We need a lid for the front cross frame of a spraying drone, 30,000 a year. The frame is a cast tray, open at the top and, over the middle 208 mm, at the front toward the nose, with a power distribution board inside that must stay clear of spray and washing water. Both front arms bolt to its slanting ends, and each can bend it with 200 N m at full thrust, which presses the rim inward, so the lid should also brace it there.

Datum: the drone's centre, x forward, y left. The rim's rear corners are at about (284, ±98) and (241, ±132), and its front edge is at x = 318. Between y = ±136 and ±161, the side beams and the frame's tongues inside them stand 7 to 9 mm above the rim and reach forward to x = 242; keep clear of them. The arm forks stand against faces through (242, ±178) and (318, ±130.5); don't hold them off. M4 threads in the rim are at (289.5, ±92), (249, ±168.5), (275, ±152.3), (291, ±142.3) and (309, ±131). The nose cover stands on the lid, with M3 screws passing into the frame at (313, ±113).

The lid has to cover the tray, brace its ends and give the nose cover a flat seat. A plain flat plate can do all three, so I stamp it from 2 mm 5052-H32 aluminium and powder coat it against fertiliser.

The outline follows the rim: 351 mm across at the rear and 75 mm from front to back, but only 34 mm deep in the middle, where the tray's rear wall comes forward. The slanting edges stop 0.4 mm short of the fork faces: the powder coat takes up to 0.1 mm and the play in the holes 0.15 mm, so with a gap of less than 0.25 mm the plate could hold a fork off the casting. That leaves 1.65 mm of plate outside the holes there, which is enough, as the arms press the screws inward; the die punches the holes before it cuts the outline, so the edge can't bulge. The rear edges lie at x = 243, 1 mm from the tongues and still on the tray's wall. Coat and play take 0.25 mm here too, and with a gap of only 0.3 mm a casting could vary by more than what is left.

Eight of the ten M4 holes lie along the two slanting edges, where the arms' load comes in. All ten are punched 4.5 mm, which the coat brings down to 4.3 mm or a little more, a close clearance, so the plate slips little before the screws bear. Punched 4.3 mm, they would shrink to about 4.15 mm, too tight for ten screws in one plate. Two 3.6 mm holes let the cover's M3 screws through, wherever the plate settles. All corners are rounded, by 2 to 6 mm, which spares the die and the coating.

Two M3 screws at (289, ±24), also in 3.6 mm holes, keep the plate from buckling in the middle. Across the frame the arms' moment is 200 × sin 58° = 170 N m, which over the 68 mm between lid and floor can press the lid with 2.5 kN. Between the rear M4 screws alone, 184 mm apart, the 34 mm strip would buckle at 0.5 kN if they acted as hinges, and at 1.9 kN even if they clamped it. With the two M3 screws the longest span is 68 mm, good for 3.4 kN. They are M3 x 8, and I ask the frame's designer for their threads: M3, 7 mm deep, in the tops of the ribs that carry the board.

A bare plate on a cast rim wouldn't keep washing water out, so a bead of neutral-cure silicone is laid on the rim before the lid is screwed down. To lift the lid again, cut the bead with a thin blade.

The model, in FreeCAD:

```python
"""Front lid. x and y are from the drone's centre, z is from the arms' level; the rim is at z = 34."""

import math

import FreeCAD as App
import Part
from FreeCAD import Vector

CLEAR = {3: 3.4, 4: 4.5}  # ISO 273 medium
BULKHEAD = 284
BULKHEAD_HALF = 98
LIP = 318
BEAM_END = 241
FRAME_HIGH = 34
BOARD_RIB_Y = 24
LID_T = 2
LID_SCREW_U = (249, 275, 291, 309)
COVER_SCREW_U, COVER_SCREW_Y = 5, 113
HINGE = (301, 193)
HEADING = 58
FORK_BACK = -44


def both_sides(half):
    """A closed outline from its half at +y."""
    return [*half, *((x, -y, r) for x, y, r in reversed(half))]


def rounded(points, z=0):
    """A closed wire through corners (x, y, radius)."""
    corners = [Vector(x, y, z) for x, y, r in points]
    turns = []
    for k, corner in enumerate(corners):
        a = (corner - corners[k - 1]).normalize()
        b = (corners[(k + 1) % len(corners)] - corner).normalize()
        turn = a.getAngle(b)
        radius = points[k][2]
        leg = radius * math.tan(turn / 2)
        middle = corner + (b - a).normalize() * (radius / math.cos(turn / 2) - radius)
        turns.append((corner - a * leg, middle, corner + b * leg))
    edges = []
    for k, turn in enumerate(turns):
        edges.append(Part.Arc(*turn).toShape())
        edges.append(Part.LineSegment(turn[-1], turns[(k + 1) % len(turns)][0]).toShape())
    return Part.Wire(edges)


def pad_y(u, proud=0):
    """Where the upright face that carries a fork lies, at u."""
    h = math.radians(HEADING)
    return HINGE[1] + (FORK_BACK + proud - (u - HINGE[0]) * math.cos(h)) / math.sin(h)


def lid_bosses():
    return mirrored(BULKHEAD + 5.5, BULKHEAD_HALF - 6)


def lid_holes():
    return lid_bosses() + [at for u in LID_SCREW_U for at in mirrored(u, round(pad_y(u, -4.3), 1))]


def lid_outline():
    """Leaves room for the powder coat and the play in the holes, beside the tongues and the forks."""
    tip = BEAM_END + 2
    return both_sides([(BULKHEAD, BULKHEAD_HALF, 6), (tip, 131, 3), *((u, round(pad_y(u, -0.4), 1), 2) for u in (tip, LIP))])


def lid_punches():
    """Sizes before the powder coat, which narrows a hole by up to 0.2."""
    return {
        CLEAR[4]: lid_holes(),
        CLEAR[3] + 0.2: mirrored(LIP - COVER_SCREW_U, COVER_SCREW_Y) + mirrored(BULKHEAD + 5, BOARD_RIB_Y),
    }


def mirrored(x, y):
    return [(x, y), (x, -y)]


lid = Part.Face(rounded(lid_outline(), FRAME_HIGH)).extrude(Vector(0, 0, LID_T))  # bedded in silicone on the rim
holes = [
    Part.makeCylinder(d / 2, LID_T + 2, Vector(x, y, FRAME_HIGH - 1))
    for d, spots in lid_punches().items()
    for x, y in spots
]

result = lid.cut(holes)
Part.show(result)
```
